Two racks close the jaws of a gripper, one on either side of a gearmotor's shaft. This part drives them. Take the racks' upper faces as zero, with the motor above.

- Racks: module 0.5, 20° teeth, pitch lines 5 mm either side of the axis, 4 mm high. The pocket's floor is at −4.
- Shaft: 4 mm, 3.5 over its flat, ending at −1.7; the flat runs up to +6.3.
- Bearing: 7 x 14 x 3.5, from +0.3 to +3.8, in the head's bore. Its inner ring is 9.4 mm outside. It supports this part against side load.

The motor gives 1.1 N m. Normally the racks share it, but when one jaw touches first a single rack takes it all. The stroke is half a turn, back and forth every few seconds, in grease. We make 1,500 a year.

A pitch radius of 5 mm at module 0.5 gives 20 teeth. The load to design for is one rack with all the torque: 1.1 / 0.005 = 220 N. On a 3.7 mm face that is 220 / (3.7 × 0.5 × 0.32) = 370 MPa at the tooth root, so the pinion is 16MnCr5, case-hardened after hobbing. The face stops 0.3 mm above the pocket's floor.

Over the teeth stands a 7 mm hub, ground for the bearing. A land of 8.4 mm, 0.3 high, sets the bearing's height and touches only its inner ring. The hub runs on past the bearing to a total length of 10 mm, so that the full 8 mm of the shaft's flat is used.

The D-shaped hole is broached 0.04 mm over the shaft. The flat carries the torque, and adhesive takes up the play and keeps the pinion from sliding off. The hub's wall is 1.5 mm.

The model, in FreeCAD:

```python
"""Grip pinion. Its hub runs in a bearing right over the racks, which takes the load when one jaw touches first.

z counts up from the lower end of the teeth, 3.7 mm under the racks' upper faces.
"""

import math
import FreeCAD as App
import Part
from FreeCAD import Vector

EDGE = 0.3

MODULE, BACKLASH = 0.5, 0.04
PINION_BEARING = (7, 14, 3.5)  # 618/7, in the head's bore
SLIP = 0.02  # play of a located fit
GRIP_MOTOR = dict(shaft=4, flat=3.5)
RUN = 0.3  # room between racks and bearing: the land's height
GRIP_TEETH, GRIP_FACE, GRIP_LAND_D, GRIP_PINION_L = 20, 3.7, 8.4, 10
GRIP_JOURNAL = GRIP_FACE + RUN  # where the pinion's bearing sits on it


def gear_outline(teeth):
    """Involute teeth of 20 degrees; the first points along x."""
    pitch, angle = MODULE * teeth / 2, math.radians(20)
    base, tip, root = pitch * math.cos(angle), pitch + MODULE, pitch - 1.25 * MODULE
    start = max(base, root)

    def at(radius, turn):
        return Vector(radius * math.cos(turn), radius * math.sin(turn), 0)

    def half(radius):
        pressure = math.acos(min(base / radius, 1))
        return (math.pi * MODULE / 2 - BACKLASH) / (2 * pitch) + math.tan(angle) - angle - math.tan(pressure) + pressure

    step = 2 * math.pi / teeth
    edges = []
    for k in range(teeth):
        mid = k * step
        low, high = mid - half(start), mid + half(start)
        if start > root:
            edges.append(Part.LineSegment(at(root, low), at(start, low)).toShape())
        edges.append(Part.Arc(*[at(r, mid - half(r)) for r in (start, pitch, tip)]).toShape())
        edges.append(Part.Arc(at(tip, mid - half(tip)), at(tip, mid), at(tip, mid + half(tip))).toShape())
        edges.append(Part.Arc(*[at(r, mid + half(r)) for r in (tip, pitch, start)]).toShape())
        if start > root:
            edges.append(Part.LineSegment(at(start, high), at(root, high)).toShape())
        edges.append(Part.Arc(at(root, high), at(root, mid + step / 2), at(root, mid + step - half(start))).toShape())
    return Part.Face(Part.Wire(edges))


def shaft_hole(motor, length):
    """A round with one flat, on its +x side."""
    d, over_flat = motor["shaft"] + 2 * SLIP, motor["flat"] + 2 * SLIP
    beyond_flat = Part.makeBox(d, 2 * d, length, Vector(over_flat - d / 2, -d, 0))
    return Part.makeCylinder(d / 2, length).cut(beyond_flat)


def grip_hub():
    """The land on the teeth, the bearing's seat and its chamfered end."""
    hub = PINION_BEARING[0]
    land = Part.makeCylinder(GRIP_LAND_D / 2, RUN, Vector(0, 0, GRIP_FACE))
    journal = Part.makeCylinder(hub / 2, GRIP_PINION_L - EDGE - GRIP_JOURNAL, Vector(0, 0, GRIP_JOURNAL))
    end = Part.makeCone(hub / 2, hub / 2 - EDGE, EDGE, Vector(0, 0, GRIP_PINION_L - EDGE))
    return land.multiFuse([journal, end])


pinion = gear_outline(GRIP_TEETH).extrude(Vector(0, 0, GRIP_FACE))
pinion = pinion.fuse(grip_hub()).removeSplitter()
pinion = pinion.cut(shaft_hole(GRIP_MOTOR, GRIP_PINION_L)).removeSplitter()

result = pinion
Part.show(result)
```
